Each of a drone's four arms folds for transport, and this part is the fixed half of the fold. It is bonded into a nylon socket with a 28.2 mm bore, 40 mm deep from the chassis face. Outside that face, a lock sleeve screws on with an M33 × 1.5 thread over the first 13 mm and slides over everything beyond it with a 30.08 mm bore. The moving half, 21.8 mm wide, turns on a pressed 5 × 28 mm pin 36.5 mm from the face, and its shoulder lands 13 mm from the face when the arm is straight. Four wires pass through, beside the pin. A slot in the socket's wall, 2.2 mm wide and 6 mm deep from the face, takes the end of a 2 × 6 mm pin that stands parallel to the fold's pin and sets the fold's angle. The rotor lifts up to 58 N, 333 mm out; frost, sun and spray; 600 a year.

Everything here but the fork is round, so I turn it from 6061 bar and mill the fork afterwards, then anodise it with thread and fits masked.

The spigot is 28 mm across and 40 mm long. The rotor puts 58 × 0.333 = 19 N m on it at the chassis face; spread over that length, the nylon sees about 6 × 19,300 / (40² × 28) = 2.6 MPa. Its bore is 24 mm for lightness, and narrows to 20 mm for the last 10 mm, where the bending is greatest: 12 MPa at the face, and at most 19,300 / 992 = 19 MPa where the wider bore begins.

The M33 thread is 11 mm long. Beyond it the body is 30 mm, so the sleeve slides over it. A 22 mm slot leaves two cheeks 4 mm thick in the middle, and its floor at 13 mm is the shoulder that the arm is drawn against. The pin's hole is 0.02 mm under size for a press fit, and the sleeve shuts the pin in. A 2 mm cross hole takes a pin that sets the fold's angle in the chassis.

The model, in build123d:

```python
"""Arm root. The fold's fixed half, along z from the chassis: a spigot, the lock sleeve's thread, and a fork. The pin lies along y."""

from build123d import *

PIN_PRESS = 0.02  # a pressed dowel's hole is reamed so much under size
EDGE = 0.5
ARM_D = 28
ARM_SEAT = 40
FOLD_D = 30
FOLD_AT = 36.5
FOLD_SHOULDER = 23.5
FOLD_EYE = 9
FOLD_GAP = 22
FOLD_PIN_D = 5
FOLD_THREAD = 33
FOLD_THREAD_L = 11
ROOT_BORE, ROOT_HOLLOW, ROOT_WEB = 20, 24, 10
CLOCK_D = 2
CLOCK_AT = 3
FAR = 100  # beyond any wall
ON_FLOOR = (Align.CENTER, Align.CENTER, Align.MIN)


def revolved(outline):
    """A turned shape from its half section: (radius, z) corners."""
    with BuildPart() as turned:
        with BuildSketch(Plane.XZ):
            Polygon(*outline, align=None)
        revolve(axis=Axis.Z)
    return turned.part


def strut(start, end, d, end_d=None):
    """A round bar or cone between two points."""
    way = Vector(end) - Vector(start)
    plane = Plane(start, z_dir=way)
    return Solid.make_cone(d / 2, end_d / 2, way.length, plane) if end_d else Solid.make_cylinder(d / 2, way.length, plane)


ROOT_FLOOR = FOLD_AT - FOLD_SHOULDER

spigot, thread, body, tip = ARM_D / 2, FOLD_THREAD / 2, FOLD_D / 2, FOLD_AT + FOLD_EYE
with BuildPart() as root:
    add(revolved([(ROOT_HOLLOW / 2, -ARM_SEAT), (spigot - EDGE, -ARM_SEAT), (spigot, EDGE - ARM_SEAT), (spigot, 0), (thread, 0), (thread, FOLD_THREAD_L - 1),
                  (thread - 1, FOLD_THREAD_L), (body, FOLD_THREAD_L), (body, tip - 1), (body - 1, tip), (ROOT_BORE / 2, tip), (ROOT_BORE / 2, -ROOT_WEB),
                  (ROOT_HOLLOW / 2, -ROOT_WEB)]))
    with Locations((0, 0, ROOT_FLOOR)):
        Box(FAR, FOLD_GAP, FAR, align=ON_FLOOR, mode=Mode.SUBTRACT)
    add(strut((0, -FOLD_D, FOLD_AT), (0, FOLD_D, FOLD_AT), FOLD_PIN_D - PIN_PRESS), mode=Mode.SUBTRACT)
    add(strut((0, 0, -CLOCK_AT), (0, FOLD_D, -CLOCK_AT), CLOCK_D), mode=Mode.SUBTRACT)

result = root.part
```
